Two per toy robot, 200,000 a year: the plate that closes the underside of a foot round its wheels. The same plate must fit both feet.

Datum: floor under the drive axle, on the foot's mid-plane. The opening runs from 12 mm ahead to 55.6 behind and is 37.2 wide, with cut corners; the foot's underside is 1.5 mm up at the mid-plane and 1.8 at the opening's sides. The drive wheel is 20 mm across and takes 4.8 mm on the gearbox side, 4.4 on the other. The gearbox starts at 5.8 mm and fills that side; its underside is 1.7 mm up at the axle, 3.9 at 24 behind and 4.8 at 28 behind. Two 8 mm idlers sit 54.5 behind. The foot's halves close from the sides. Their floor inside is 3.1 mm up at the mid-plane and rises to 3.5 under the side rails. Side rails hang over it at 5.0 mm, from 16 to 43.15 behind, where they are closed, and start 20.2 mm out. A toe rib hangs at 5.2 mm, 13 to 14 mm ahead. Nothing may rub on a wheel.

The foot closes round this plate from both sides, so it can be trapped without screws. It is ABS, 1.3 mm thick, level with the foot's underside at the mid-plane.

Three tongues rise from its edge and hook outward over the foot's floor, from 3.6 to 4.8 mm up, under the rails. The one on the gearbox side is short, since the gearbox fills the edge ahead of it. The rails' closed ends stop the side tongues after about 0.3 mm, which keeps the plate off the idlers.

I cut 0.8 to 1 mm of room beside the drive wheel and about 2 mm ahead of it and behind, and open the gearbox side completely where the gearbox hangs lower than the plate's top. That leaves a narrow bar ahead of the wheel, held at one end only. The third tongue, 24 mm wide at the toe, carries it; without that the bar could sag to the floor.

The hooks overhang the edge but not each other, so a two-plate mould releases them.

The model, in CadQuery:

```python
"""Sole. X runs to the back and Z up, from a point on the floor 27 mm behind the drive axle; the gearbox is on the -Y side. The tongues at its sides and toe lie on the floor of the foot's halves, under their rails."""

import cadquery as cq

SHUT_DRAFT = 3.5  # edges of windows, where the mould's halves shut on each other
SOLE = [(-39, 0), (-38.6, 13), (-34, 18.6), (24, 18.6), (28.2, 13.5), (28.6, 0)]
SOLE_Z, SOLE_T, RAIL = 1.5, 1.3, (-11, 16)
SOLE_LIP = 3.6
SOLE_TOP = 4.8
SOLE_GAP = 0.15
TOE_REACH = 3.2
TOE_HALF = 12
AXLE = (-27, 10)
IDLER = (27.5, 4)
MOTOR_FACE = 5.8
WHEEL_Z = -4.4
IDLER_D = 8


def oblong(x0, x1, y0, y1):
    return [(x0, y0), (x1, y0), (x1, y1), (x0, y1)]


def prism(points, z0, z1, draft=0):
    """A polygon, true at z0, that narrows toward z1."""
    return cq.Workplane("XY", origin=(0, 0, z0)).polyline(points).close().extrude(z1 - z0, taper=draft)


toe_x = SOLE[1][0] + SOLE_GAP
side_y = SOLE[2][1] - SOLE_GAP

sole = (
    cq.Workplane("XY", origin=(0, 0, SOLE_Z))
    .polyline(SOLE[1:-1] + [(x, -y) for x, y in SOLE[-2:0:-1]])
    .close()
    .offset2D(-SOLE_GAP)
    .extrude(SOLE_T)
    .cut(prism(oblong(AXLE[0] - 9, AXLE[0] + 9, -MOTOR_FACE, -WHEEL_Z + 0.8), SOLE_Z, 5))
    .cut(prism(oblong(AXLE[0] - 7.5, AXLE[0] + 15, -20, -MOTOR_FACE + 0.5), SOLE_Z, 5))
    .cut(prism(oblong(IDLER[0] - IDLER_D / 2 - 0.4, 30, -20, 20), SOLE_Z, 5))  # room for the idlers and their bearings
)

for s, start in ((1, RAIL[0]), (-1, 2.5)):  # the gear lid stands beside the short tongue
    tongue = (
        cq.Workplane("YZ", origin=(start, 0, 0))
        .polyline([(s * y, z) for y, z in ((16.9, SOLE_Z), (side_y, SOLE_Z), (side_y, SOLE_LIP), (21, SOLE_LIP), (20.9, SOLE_TOP), (17.1, SOLE_TOP))])
        .close()
        .extrude(RAIL[1] - start)
        .intersect(prism(oblong(start, RAIL[1], -30, 30), SOLE_Z, 5, SHUT_DRAFT))
    )
    sole = sole.union(tongue)

# the toe tongue carries the narrow bar ahead of the wheel
toe = (
    cq.Workplane("XZ")
    .polyline([(toe_x + x, z) for x, z in ((0, SOLE_Z), (1.4, SOLE_Z), (1.2, SOLE_TOP), (0.1 - TOE_REACH, SOLE_TOP), (-TOE_REACH, SOLE_LIP), (0, SOLE_LIP))])
    .close()
    .extrude(20, both=True)
    .intersect(prism(oblong(-50, 0, -TOE_HALF, TOE_HALF), SOLE_Z, 5, SHUT_DRAFT))
)

result = sole.union(toe)
```
